- Job: turn with a hand lever's shaft and drive a cross rod down, to press on sample tubes.
- Datum: shaft axis, lever down; angles from the rear (0°) over the top (90°).
- Shaft: 9.98 mm, with upright flats 7 mm apart.
- Rod: 4.96 mm, moving only vertically above the axis. Its centre is 12.07 mm up with the lever down, and 17.6 mm up with it raised 53°, where it stops the lever. It pushes up with 108 N and must keep the lever down.
- A catch in the same plane raises the lever: its nose has a driving flank from radius 14 at 21.5° to 18.5 at 18.5°, and a back from 14 at 30° to 17.4 at 41°. Its boss, radius 4.5 about a point at radius 22 and 58°, pushes the lever down again.
- Room: 3.4 mm along the shaft, 31 above the axis, 18 below.
- 8,000 a year, greased.

One flat plate can do all three jobs: guide the rod, take the catch's nose and meet its boss. It is laser-cut from 3 mm stainless 420, milled where the rod runs, and hardened, because the rod slides under load.

The slot is straight and passes 12.0 mm from the axis. Its nearest point lies 6° before the lever-down end, so the rod rises again by 0.07 mm at the end. The 108 N then holds the lever down with about 140 N mm.

The slot is 5.06 mm wide for the 4.96 mm rod. A 4.4 mm web parts it from the bore, and 4.5 mm of metal surrounds it elsewhere.

A notch down to radius 13.8 takes the nose. A lug with a radial face, 4.6 mm from the catch's pivot, meets the 4.5 mm boss with 0.1 mm of play.

CAD program (build123d, mm):

```python
"""Cam."""

from math import acos, asin, atan2, cos, degrees, hypot, radians, sin
from build123d import *

BLOCK_Y = 63
HINGE, PIVOT = (166, 176), (BLOCK_Y, 176)
LID_OPEN = 92
SHAFT_D = 10
FLATS = 7
ROD_D = 5
CATCH_PIN_D = 5
CAM_T = 3
SLOT_PLAY = 0.06
CAM_R, SLOT_R, PAST_CENTRE = 16, 12, 6
ANCHOR_R, ANCHOR_ANGLE, CRANK_R, LINK = 13.5, 50, 22, 105.5
CATCH_R = 22
CATCH_ANGLE = 58
CUT, KEEP = Mode.SUBTRACT, Mode.INTERSECT


def polar(r, angle, about=(0, 0)):
    return about[0] + r * cos(radians(angle)), about[1] + r * sin(radians(angle))


def crank_angle(lid):
    """Where the link holds the crank when the lid is open by so many degrees."""
    u, v = polar(ANCHOR_R, ANCHOR_ANGLE + lid, (HINGE[0] - PIVOT[0], 0))
    d = hypot(u, v)
    return degrees(atan2(v, u) + acos((d * d + CRANK_R**2 - LINK**2) / (2 * d * CRANK_R)))


def rod_height(lift):
    """Height of the cam rod over the pivot when the handle is raised by so many degrees."""
    return SLOT_R / cos(radians(lift - PAST_CENTRE))


HANDLE_LIFT = crank_angle(LID_OPEN) - crank_angle(0)


def double_d(d, flats):
    with BuildSketch() as section:
        Circle(d / 2)
        Rectangle(flats, d, mode=KEEP)
    return section.sketch


def cam_slot():
    """Middles of the slot's two ends: handle flush, just past centre, and handle raised."""
    return [polar(rod_height(lift), 90 + lift) for lift in (0, HANDLE_LIFT)]


a, b = cam_slot()
lug = CATCH_ANGLE + degrees(asin((CATCH_PIN_D / 2 + 2.1) / CATCH_R))
with BuildPart() as cam:
    with BuildSketch():
        Circle(CAM_R)
        SlotArc(Edge.make_line(a, b), 14)
        Polygon(polar(10, lug), polar(26, lug), polar(26, lug + 12), polar(15, 110), align=None)  # driven by the catch's boss
        Polygon(polar(13.8, 20.8), polar(18.5, 17.8), polar(17.5, 43), polar(13.8, 31), align=None, mode=CUT)
        SlotArc(Edge.make_line(a, b), ROD_D + SLOT_PLAY, mode=CUT)
        add(double_d(SHAFT_D + 0.1, FLATS + 0.1), mode=CUT)
    extrude(amount=CAM_T)

result = cam.part
```
